- Fixed leg of a pallet stacker. It runs back from the bulkhead under a lifting fork and rests on a two-roller bogie.
- Datum: bulkhead's rear face, leg's centre line, floor.
- A mast column stands on the leg over the first 120 mm, 72 mm above the floor.
- Bogie pivot: crosswise, 865 mm back and 47 mm up, pushed in from the left. The bogie is 97 mm wide; its rollers, 80 mm across, are centred 53 mm before and behind the pivot. An M6 countersunk screw 28 mm before the pivot ends its swing.
- Load: 7.4 kN upward at the pivot.
- The lowered fork leaves 138 mm between its ribs and 79 mm under its top. A cable tube, 8 mm across, runs beneath that top from 140 mm back, centred 65 mm off the centre line and 75 mm up; it may be on either side.
- Floor clearance at least 20 mm. Dry indoor use.
- 600 a year.

Bending at the column's rear face sets the section: 7.4 kN x 745 mm = 5.5 kN m. A solid S355 bar, 130 x 50, sees 102 MPa there, and leaves 4 mm to the fork's ribs on each side. Sawn in one 895 mm length, it passes under the whole column, so no butt joint interrupts the loaded section.

A milled slot, 98 mm wide and open at the rear, takes the bogie. It leaves two 16 mm prongs, which see about 58 MPa near the slot's root.

The pivot's bores are 20 mm in the left prong and 16 mm in the right, so a stepped pin stops by itself. They are reamed after welding, to stay in line. A tapped hole from the rear end reaches the pin for a set screw.

Both top edges are bevelled by 8 mm from 140 mm back, because a square edge would touch the cable tube. With both bevelled, one bar serves left and right.

CAD program (CadQuery, mm):

```python
"""Leg bar. One bar from the bulkhead to the bogie: the whole column stands on it, and no seam crosses it.

Its origin lies at the bulkhead's rear face, on the centre line of the leg's underside, 22 mm above the floor.
"""

import cadquery as cq

SIDES = (1, -1)
HEADS = {"ISO10642": {4: (8.96, 2.48, 2.5), 6: (13.44, 3.72, 4), 10: (22.4, 6.2, 6)}}
MAST_X = 255
LEG_H = 50
LEG_W = 130
LEG_END = 1150
LEG_SLOT, LEG_SLOT_X, LEG_SLOT_R = 98, 1020, 10  # takes the bogie
BEVEL_W = 8
BEVEL_X = 395
PIVOT_X = 1120
AXLE_D = 20
SPIGOT_D = 16
PRONG_Y = (LEG_W + LEG_SLOT) / 4
ROCK_R = 28

LEG_L, PIVOT_AT = LEG_END - MAST_X, PIVOT_X - MAST_X

bar = cq.Workplane("XY").box(LEG_L, LEG_W, LEG_H, centered=(False, True, False))

point, start = BEVEL_W + 1, BEVEL_X - MAST_X
for y in (s * (LEG_W / 2 + 1) for s in SIDES):  # the bevels run out behind the column
    bevel = (
        cq.Workplane("YZ", origin=(start, y, LEG_H - point))
        .polyline([(0, 0), (point, point), (-point, point)])
        .close()
        .extrude(LEG_L)
    )
    runout = (
        cq.Workplane("XZ", origin=(start, y, LEG_H - point))
        .polyline([(0, 0), (point, point), (0, point)])
        .close()
        .revolve(360, (0, 0), (0, 1))
    )
    bar = bar.cut(bevel).cut(runout)

slot = (
    cq.Workplane("XY")
    .box(LEG_L, LEG_SLOT, LEG_H, centered=(False, True, False))
    .edges("|Z")
    .fillet(LEG_SLOT_R)
    .translate((LEG_SLOT_X - MAST_X, 0, 0))
)
bar = bar.cut(slot)

left = cq.Workplane("ZX", origin=(0, LEG_W / 2, 0))
right_prong = cq.Workplane("ZX", origin=(0, -LEG_SLOT / 2, 0))
end = cq.Workplane("YZ", origin=(LEG_L, 0, 0))

bar = (
    bar
    # bores of the pivot, led in from the left
    .copyWorkplane(left)
    .pushPoints([(LEG_H / 2, PIVOT_AT)])
    .cskHole(AXLE_D + 0.03, AXLE_D + 1, 90, depth=LEG_W / 2)
    .copyWorkplane(right_prong)
    .pushPoints([(LEG_H / 2, PIVOT_AT)])
    .hole(SPIGOT_D + 0.03, LEG_W / 2)
    .copyWorkplane(end)
    .pushPoints([(PRONG_Y, LEG_H / 2)])
    .hole(6, LEG_END - PIVOT_X)
    # tapped hole for an ISO 10642 screw
    .copyWorkplane(left)
    .pushPoints([(LEG_H / 2, PIVOT_AT - ROCK_R)])
    .cskHole(6, HEADS["ISO10642"][6][0], 90, depth=LEG_W / 2)
)

result = bar
```
